A metal plate carries the left lower leg of a fighting robot, and this half-shell gives the leg its shape on the inner side, guards a cable and takes kicks from other robots' bases, indoors. With x outward from the plate's outer face, y rearward and z up the plate from 1.4 under its foot (mm), the plate fills x −4.8 to 0 and has 4.5 holes at (y −68, z 74) and (−66, 142), behind which the outer half-shell, meeting this one at x 0, has 11 deep pilot holes for 2.9 screws. A 7 mm thick cable climbs the plate's inner face past (−41, 106), the thigh's knee cap is a 39 mm disc, 41 wide, centred at (−70, 184), and the ankle's bolted block, from y −72 to −48 and up to z 33, must stay free; 50 a year.

A half-shell that carries none of the robot's weight can be thin: 1.6 mm of ABS, printed standing on its lower edge and painted. Whether that stands a kick is open. Another robot of 7 kg at its full 1.07 m/s brings 0.5 × 7 × 1.07² = 4 J. Before the fifty are printed, drop 1 kg from 0.41 m on a shell screwed to its plate, midway between the bosses; if it cracks, the wall must grow inward, where there is room.

Two 10 mm bosses run from the outer wall to the plate's inner face. Screws enter from this side, with their heads sunk in 6.4 mm recesses over 3 mm of plastic. A 16 mm screw passes that and the 4.8 mm plate, and has 8.2 mm left in the other half, so two screws clamp both shells on the plate.

The edge stops 0.15 mm short of x 0. With as much on the other half, the shells don't meet before the bosses grip.

At the height of the cable's tie there is about 19 mm between plate and wall, ample for 7 mm. The shell begins at z 32, and an arch of 15 mm radius in its lower edge clears the ankle block. At the knee it is cut away 1.5 mm under the cap and 6.5 mm behind it.

The part in CadQuery (millimetres):

```python
"""Left inner shin."""

import math
import cadquery as cq

PLATE = 4.76
WALL = 1.6
SEAM = 0.3
SCORE = 0.4
CLEAR = 3.4  # M3 clearance hole, ISO 273 medium
BOSS, HEAD_ROOM = 9.5, 6.4  # boss and head recess of a shell screw
SHIN_BOSSES = [(-68, 74), (-66, 142)]
SHIN_ROWS = [(32, 18, -86, -50, 5), (62, 21, -100, -44, 8), (108, 26, -95, -14, 8), (140, 26, -89, 2, 6), (166, 25, -88, 0, 5), (206, 21, -84, -40, 5)]
HEEL, HEEL_W = [(-52, 32), (2, 46), (-12, 112), (-52, 112)], 17
ANKLE_ARCH = (-62, 36, 15)
FAR = 700


def both_sides(half):
    """The points and their mirror images, in order round the outline."""
    return [*half, *[(-x, y) for x, y in reversed(half) if x]]


def slab(outline, half_width, grow=0):
    """A (y, z) outline, grown all round if asked, extruded to both sides of x = 0."""
    sketch = cq.Workplane("YZ", origin=(-half_width, 0, 0)).polyline(outline).close()
    if grow:
        sketch = sketch.offset2D(grow, "intersection")
    return sketch.extrude(2 * half_width)


def rods(centres, d, start):
    """Round bars along -x, from start outwards."""
    return cq.Workplane("YZ", origin=(start, 0, 0)).pushPoints(centres).circle(d / 2).extrude(-FAR)


def inset(rings, wall):
    """The sections of the room inside a lofted body: each side moves in by the wall, and further where the surface slopes."""
    rooms = []
    for k, (level, ring) in enumerate(rings):
        lines = []
        for i in range(len(ring)):
            a, b = cq.Vector(ring[i - 1]), cq.Vector(ring[i])
            normal = cq.Vector(a.y - b.y, b.x - a.x).normalized()
            slope = max(
                abs((cq.Vector(near[i - 1]) + cq.Vector(near[i]) - a - b).dot(normal) / 2 / (at - level))
                for at, near in rings[max(k - 1, 0):k + 2]
                if at != level
            )
            lines.append((normal, normal.dot(a) + wall * math.hypot(1, slope)))
        corners = []
        for corner, (m, c), (n, d) in zip(ring, lines, lines[1:] + lines[:1]):
            depth = max(c - m.dot(cq.Vector(corner)), d - n.dot(cq.Vector(corner)), key=abs)
            point = cq.Vector(corner) + (m + n) * (depth / (1 + m.dot(n)))
            corners.append((point.x, point.y))
        rooms.append((level, corners))
    return rooms


def hull(rings, wall=0):
    """A body lofted in facets through sections (level, outline). With a wall: the room inside."""
    sections = inset(rings, wall) if wall else rings
    wires = [cq.Wire.makePolygon([cq.Vector(x, y, level) for x, y in ring], close=True) for level, ring in sections]
    return cq.Workplane(obj=cq.Solid.makeLoft(wires, True))


def bevelled(rows):
    """Eight-sided sections from rows of (level, half width, front, back, bevel)."""
    return [(level, both_sides([(half - bevel, front), (half, front + bevel), (half, back - bevel), (half - bevel, back)])) for level, half, front, back, bevel in rows]


rings = bevelled(SHIN_ROWS)
knee_room = [(-FAR, 163), (-52, 163), (-44, 176), (-44, FAR), (-FAR, FAR)]
front_panel = [(-110, 122), (-90, 122), (-85, 140), (-85, 170), (-110, 170)]

room = (
    hull(rings, WALL)
    .union(slab(HEEL, HEEL_W - WALL, grow=-WALL))
    .union(slab([(-56, 20), (-14, 20), (-14, 50), (-56, 50)], HEEL_W - WALL))
    .cut(slab(front_panel, 15 + WALL, grow=WALL))
)

# sunk panel on each flank, under the knee
flank_panels = slab([(-76, 130), (-50, 148), (-56, 160), (-78, 152)], FAR).cut(hull(rings, SCORE))
# shin guard
guard = slab([(-101.5, 66), (-97, 112), (-90, 112), (-90, 66)], 11)
# strake along each flank
strake = slab([(-90, 66), (-84, 62), (-14, 156), (-24, 160)], 27).edges("|X").fillet(2)
# slot over the instep
slot = cq.Workplane("XZ", origin=(0, -90, 75)).rect(18, 6).extrude(FAR).edges("|Y").fillet(1)
# louvres under the knee
louvres = (
    cq.Workplane("XZ", origin=(0, -82, 0))
    .pushPoints([(0, z + 1.25) for z in (127, 134)])
    .rect(22, 2.5)
    .extrude(FAR)
)
ankle = (
    cq.Workplane("YZ", origin=(-FAR, 0, 0))
    .center(*ANKLE_ARCH[:2])
    .circle(ANKLE_ARCH[2])
    .extrude(2 * FAR)
)

shin = (
    hull(rings)
    .cut(flank_panels)
    .union(slab(HEEL, HEEL_W))
    .union(guard)
    .union(strake)
    .cut(slab(front_panel, 15))
    .cut(slab(knee_room, FAR))
    .cut(slot)
    .cut(louvres)
    .cut(ankle)
)

# The bosses clamp the plate; the screws enter from the inner side.
hollow = room.cut(rods(SHIN_BOSSES, BOSS + 0.5, -PLATE))
inner_side = cq.Workplane("XY").box(FAR, 2 * FAR, 2 * FAR).translate((-(FAR + SEAM) / 2, 0, 0))

result = (
    shin.cut(hollow)
    .intersect(inner_side)
    .cut(rods(SHIN_BOSSES, CLEAR, 0))
    .cut(rods(SHIN_BOSSES, HEAD_ROOM, -PLATE - 3))
)
```
